A two-finger claw needs a base that holds its servo, gears and linkage together; 1,000 a year.

Datum: x forward from the line of the gear axes, y across.
- The servo lies against the underside, its case covering x ±10, y -45 to -5. Its 12.9 mm boss comes through at (0, -15), and the driving gear turns about its axis.
- Ear screws, M3: (±5, -0.75) and (±5, -49.25).
- The driven gear's fixed post is at (0, 15). The gears have module 1.5 and need their 30 mm centres held closely.
- Two linkage posts are at (21, ±5). All posts have 4.53 mm press seats; feet are 10 mm wide on the gear post and 8 mm on the others.
- The wrist bracket holds the base by two M3 at (-17.5, ±5). The wrist's horn turns behind x -26.
- Worst load, square to x and y: 1 N at x 82.5 and the claw's own 1.4 N at x 15.

What matters here is where the holes lie, so this is a flat 2 mm plate of 5052 with no bend to disturb them. The laser cuts the outline. The servo's 13 mm pilot and the three 4.5 mm post seats are then reamed in one jig. The pilot fits the boss within 0.1 mm and so sets the gears' centres; the ear screws, in 3.4 mm holes, only clamp.

The outline follows its neighbours: a 20 mm strip over the servo, a nose to x 26 for the linkage posts and a tail to x -22, short of the wrist's horn. A window and an end notch open the strip over the servo.

The tail's screw row is the weak section. The load gives 1 x 100 + 1.4 x 32.5 = 146 N mm there, and 13.2 mm of remaining width has a modulus of 8.8 mm³, so the stress is about 17 MPa. The plate is tumbled bright.

The model, in build123d:

```python
"""Palm."""

from build123d import *

SHEET = 2
M3_CLEAR = 3.4
SQUARE = 10  # between the wrist bracket's two screws
OUTPUT_X = -10
EAR_HOLES = [(x, y) for x in (-24.25, 24.25) for y in (-5, 5)]
GEAR_MODULE = 1.5
GEAR_TEETH = 20
GEAR_Y = GEAR_MODULE * GEAR_TEETH / 2
GUIDE_AT = (21, 5)
PALM_TAIL, PALM_TAIL_W, PALM_SIDE, PALM_FRAME_W, PALM_FRAME_END = -22, 20, 23, 20, -56
WINDOW_SPAN, PALM_WINDOW_W, PALM_NOTCH = (-44, -24), 11, (9, 2.5)
PALM_PILOT = 13  # it takes the servo's boss, and so sets the gears' centres
FOOT_SCREW_X = -17.5
EYE_D = 4.5


def discs(places, d):
    """Round holes of one size, as a sketch."""
    with BuildSketch() as s:
        with Locations(*places):
            Circle(d / 2)
    return s.sketch


def rounded(corners):
    """A polygon of (x, y, corner radius)."""
    with BuildSketch() as s:
        with BuildLine():
            Polyline(*[c[:2] for c in corners], close=True)
        make_face()
        for x, y, r in corners:
            if r:
                fillet(s.vertices().sort_by_distance((x, y, 0))[0], r)
    return s.sketch


CUT = Mode.SUBTRACT


def grip_servo_holes():
    return [(y, OUTPUT_X - GEAR_Y - x) for x, y in EAR_HOLES]


nose, frame, tail = GUIDE_AT[0] + 5, PALM_FRAME_W / 2, PALM_TAIL_W / 2
with BuildPart() as p:
    with BuildSketch():
        add(rounded([(PALM_TAIL, -tail, 2), (-frame - 3, -tail, 2), (-frame, -GEAR_Y, 2), (-frame, PALM_FRAME_END, 4), (frame, PALM_FRAME_END, 4),
                     (frame, -GEAR_Y, 3), (nose, -tail, 4), (nose, tail, 4), (frame, GEAR_Y, 3), (frame - 3, PALM_SIDE, 4),
                     (3 - frame, PALM_SIDE, 4), (-frame - 3, tail, 2), (PALM_TAIL, tail, 2)]))
        with Locations((0, PALM_FRAME_END)):
            RectangleRounded(PALM_NOTCH[0], 2 * PALM_NOTCH[1], 1, mode=CUT)
        with Locations((0, sum(WINDOW_SPAN) / 2)):
            RectangleRounded(PALM_WINDOW_W, WINDOW_SPAN[1] - WINDOW_SPAN[0], 1, mode=CUT)
        add(discs([(0, -GEAR_Y)], PALM_PILOT), mode=CUT)
        add(discs([(0, GEAR_Y), (GUIDE_AT[0], -GUIDE_AT[1]), GUIDE_AT], EYE_D), mode=CUT)
        add(discs([*grip_servo_holes(), (FOOT_SCREW_X, -SQUARE / 2), (FOOT_SCREW_X, SQUARE / 2)], M3_CLEAR), mode=CUT)
    extrude(amount=SHEET)

result = p.part
```
